In a drone motor that turns anticlockwise from above, this shaft joins the rotating bell to the propeller. Measured up from the motor's mounting face, it runs in two bearings of 4 mm bore, at 0 to 4 mm and 13.6 to 17.6 mm, whose inner rings are 5.6 mm across. The bell's cap has a 5.4 mm bore from 18.8 to 23.2 mm and goes on from below. The propeller's M6 × 1 nut seats at 24.4 mm; its thread starts 3 mm up and its hole is 14 mm deep. Drag must tighten the nut. The load is 0.15 N m from cap to propeller and 10 N upward, and the bell must lift out of its bearings for service. Below the face there is a clear hole 9 mm wide and 4.5 mm deep. We need 60,000 a year.

The torque enters at the cap and leaves at the propeller just above, so the slim lower part carries only thrust and side load. That lets it be a 3.99 mm journal, which slides through the bearings by hand.

The blank is cold-headed in 16MnCr5, the knurl and thread are rolled, then the shaft is case-hardened and ground. In the cap, a 5.41 mm pilot centres, a short knurl above it drives, and an 8 mm collar squares the cap and seats the nut. The step under the pilot rests on the bearing's inner ring.

The M6 stud is right-handed, so drag on an anticlockwise propeller tightens it. A 5.35 mm neck, 1.5 mm long, is left unrolled beside the collar. Torque there gives only 5 MPa.

Below the lower bearing, a groove 3.2 mm in diameter takes a circlip over a 0.3 mm shim. Thrust puts about 1.2 MPa on that section.

The part in CadQuery (millimetres):

```python
"""Shaft RH. One shape for both hands of the M6 stud."""

import cadquery as cq

STATOR_Z = 5.6
STATOR_H = 12
TUBE_TOP_Z = STATOR_Z + STATOR_H
BEARING_BORE = 4
JOURNAL_D = BEARING_BORE - 0.01  # the shaft slides through the inner rings by hand, and the bell lifts off without its clip
RING_Z, RING_H = 4.2, 14.6
CAP_Z = RING_Z + RING_H
CAP_H = 4.4
SHAFT_PRESS = 0.01
LEAD_IN = 0.3
CAP_BORE_D = 5.4
COLLAR_D, COLLAR_Z = 8, CAP_Z + CAP_H
KNURL_D, KNURL_Z = CAP_BORE_D + 0.08, CAP_Z + 1.8  # above the pilot a straight knurl cuts into the cap and carries the torque; drawn at its mean diameter
PROP_Z = 24.4  # the propeller's seat
STUD_D, STUD_PITCH, STUD_L = 6, 1, 10.5
STUD_NECK_D, STUD_NECK_L = STUD_D - 0.65 * STUD_PITCH, 1.5  # the unrolled blank under the thread
WASHER_T = 0.3
CLIP_GROOVE_D = 3.2
CLIP_T = 0.6
CLIP_Z = -WASHER_T - CLIP_T
CLIP_GROOVE_Z = CLIP_Z - 0.05
SHAFT_END_Z = -2.4


def shaft_profile():
    """Radius and height of the shaft's corners, from its lower end to the tip of the propeller stud."""
    journal, seat, collar, stud, neck, groove = JOURNAL_D / 2, (CAP_BORE_D + SHAFT_PRESS) / 2, COLLAR_D / 2, STUD_D / 2, STUD_NECK_D / 2, CLIP_GROOVE_D / 2
    tip, thread = PROP_Z + STUD_L, PROP_Z + STUD_NECK_L
    return [(0, SHAFT_END_Z), (journal - LEAD_IN, SHAFT_END_Z), (journal, SHAFT_END_Z + LEAD_IN), (journal, CLIP_GROOVE_Z), (groove, CLIP_GROOVE_Z), (groove, -WASHER_T), (journal, -WASHER_T),
            (journal, TUBE_TOP_Z), (seat - 0.2, TUBE_TOP_Z), (seat, TUBE_TOP_Z + 0.6), (seat, KNURL_Z), (KNURL_D / 2, KNURL_Z), (KNURL_D / 2, COLLAR_Z),
            (collar, COLLAR_Z), (collar, PROP_Z), (neck, PROP_Z), (neck, thread), (stud, thread), (stud, tip - 0.6), (stud - 0.6, tip), (0, tip)]


result = cq.Workplane("XZ").polyline(shaft_profile()).close().revolve(360, (0, 0, 0), (0, 1, 0))
```
